Each foot of a two-legged toy robot needs a level rail that joins the leg to two bars. The bars reach under the body and keep it from falling sideways. Datum: the middle of the leg's lower end.

The leg is 2.5 mm sheet standing fore and aft, with a tab 15 mm long that goes down through you. A lock hooks around your outer edge, which must lie 5 mm outside the leg's mid-plane, and supports you from below; its jaw suits 2.5 mm sheet. The two bars are upright, 2.5 mm thick, 42 mm in front of and behind the leg. Each starts 5 mm inside the leg's mid-plane and runs inward, and its outer end has a level slot, 5 mm deep, that slides over you.

At worst one bar alone presses up with 1.1 N, 45 mm inward. Children assemble it dry. Yearly need: 40,000.

The jaw asks for 2.5 mm sheet, so this is laser-cut plywood, 95 mm long to take both bars and 10 mm wide.

A straight 10 mm rail would end exactly where the bars begin. At each end I add a pad, 11 mm long, that carries the rail 10 mm further inward. The bar's slot covers the first 5 mm of the pad, and a matching notch in the pad's inner edge takes the bar over the other 5 mm. That is a halving joint, held both up and down and fore and aft. The notch is 2.42 mm wide, to grip, with a flared mouth, and leaves 4.3 mm of wood on each side.

In bending the weakest place is beside the leg's slot, where 7.6 mm of width remains. With 1.1 N on one bar, 34.5 mm away, it sees 38/7.9 = about 5 MPa. The same force twists the rail with 1.1 × 45 = 50 N mm, about 3 MPa in shear, still to be tested.

The model, in CadQuery:

```python
"""Foot rail. Its origin lies in the middle of the sheet's thickness, 1.25 mm below the middle of the leg's lower end; y points inward, z up."""

import cadquery as cq

PLY = 2.5  # set to the measured thickness of each batch, so that the slots keep their grip
GRIP = 0.08  # a slot is this much narrower than the sheet that is pressed into it
BITE = 0.2  # its sides are this much shorter than the tab, whose corners crush into the bowed ends and hold on thin sheet too
SLOT_BOW = 0.5
LEAD_IN = 0.4  # chamfer on the corners of tabs and at the mouths of notches
LEG_TAB = 15
RAIL_L, RAIL_W, RAIL_R = 95, 10, 3
PAD_L, PAD_W, PAD_R = 11, 10, 1
BAR_X = (RAIL_L - PAD_L) / 2


def mortise(tab):
    """The slot for a tab: tight on the sheet and on the tab's corners, with bowed ends."""
    x, y = (tab - BITE) / 2, (PLY - GRIP) / 2
    return (
        cq.Workplane("XY")
        .moveTo(-x, -y)
        .lineTo(x, -y)
        .threePointArc((x + SLOT_BOW, 0), (x, y))
        .lineTo(-x, y)
        .threePointArc((-x - SLOT_BOW, 0), (-x, -y))
        .close()
        .extrude(PLY, both=True)
    )


def halving_notch():
    """Tight on the sheet, with a flared mouth at the origin; it runs toward +x."""
    half = (PLY - GRIP) / 2
    return (
        cq.Workplane("XY")
        .polyline([(0, -half - LEAD_IN), (LEAD_IN, -half), (PAD_W / 2, -half), (PAD_W / 2, half), (LEAD_IN, half), (0, half + LEAD_IN)])
        .close()
        .extrude(PLY, both=True)
    )


rail = (
    cq.Workplane("XY")
    .box(RAIL_L, RAIL_W, PLY)
    .pushPoints([(x, (RAIL_W + PAD_W) / 2) for x in (-BAR_X, BAR_X)])
    .box(PAD_L, PAD_W, PLY)
)
rail = rail.edges("|Z").edges("<Y").fillet(RAIL_R)
rail = rail.edges("|Z").edges(">Y").fillet(PAD_R)

notch = halving_notch().rotate((0, 0, 0), (0, 0, 1), -90)
for x in (-BAR_X, BAR_X):
    rail = rail.cut(notch.translate((x, RAIL_W / 2 + PAD_W, 0)))

result = rail.cut(mortise(LEG_TAB))
```
